- Covers the open end of a bearing hub on a robot's levelling linkage. It keeps grease in and cardboard dust out.
- Datum: the hub's outer face, which is flat and 114 mm in diameter. The hub is iron.
- The hub's mouth is bored 82 mm to a depth of 14 mm; the bearing's seat begins there.
- The end of the shaft and its nut lie 40 mm behind the face and turn against the hub.
- No outside load, but it must stay put while the arm accelerates and shakes.
- It comes off only when the bearings are reset, which is seldom.
- From 5 to 45 °C, indoors.
- Quantity: 500 a year.

With no load to carry and few removals, a press fit does the work of screws and a seal together. The cap is turned from 6061-T6 bar in one piece and painted.

Its plug is 82.09 mm in a bore of 82 mm. Aluminium shrinks more than iron: from 20 down to 5 °C the fit loses about 82 × 12 × 10⁻⁶ × 15 = 0.015 mm, so most of the 0.09 mm remains. When warm it only gets tighter.

The plug is 10 mm long and ends 4 mm short of the bearing's seat, so the flange always meets the hub's face first. The shaft's end is 30 mm from the plug. The flange is 110 mm in diameter and 8 mm thick. It lies wholly on the 114 mm face, with no edge standing out to catch a hose. A lead-in of 0.8 mm starts the plug straight.

A plain flange would leave nothing to draw the cap off by when the bearings are reset. The fit presses with about 37 MPa on π × 82 × 9.2 = 2370 mm², so at a friction of 0.15 it takes some 13 kN to move, and the shaft bars the way from behind. So the flange has two M8 threads right through, opposite each other on a 96 mm circle. Screws in them push on the hub's face, outside the bore, with some 6.5 kN each, and lift the cap evenly. The threads end on that face, so they let no dust past the fit.

The part in FreeCAD (millimetres):

```python
"""Triangle cap."""

import FreeCAD as App
import Part
from FreeCAD import Vector

PRESS = 0.045
LEAD = 0.8
TRIANGLE_CAP = [(82 + 2 * PRESS, -10, 0), (110, 0, 8)]
JACKING_D, JACKING_HOLES = 8, [(48, 0), (-48, 0)]  # screws in these push on the hub's face and draw the cap off


def stepped(steps):
    """The (radius, z) profile of a stepped shaft, with a lead-in on each outer corner."""
    profile = []
    for before, (d, z0, z1), after in zip([(0,), *steps], steps, [*steps[1:], (0,)]):
        r = d / 2
        profile += [(r - LEAD, z0), (r, z0 + LEAD)] if d - before[0] > 2 * LEAD else [(r, z0)]
        profile += [(r, z1 - LEAD), (r - LEAD, z1)] if d - after[0] > 2 * LEAD else [(r, z1)]
    return profile


steps = TRIANGLE_CAP

profile = [(0, steps[0][1]), *stepped(steps), (0, steps[-1][2])]
points = [Vector(r, 0, z) for r, z in profile]
face = Part.Face(Part.makePolygon(points + points[:1]))
piece = face.revolve(Vector(0, 0, 0), Vector(0, 0, 1), 360)

_, z0, z1 = steps[-1]
for x, y in JACKING_HOLES:  # M8 right through the flange, drawn at the thread's outer diameter
    piece = piece.cut(Part.makeCylinder(JACKING_D / 2, z1 - z0, Vector(x, y, z0)))

result = piece
Part.show(result)
```
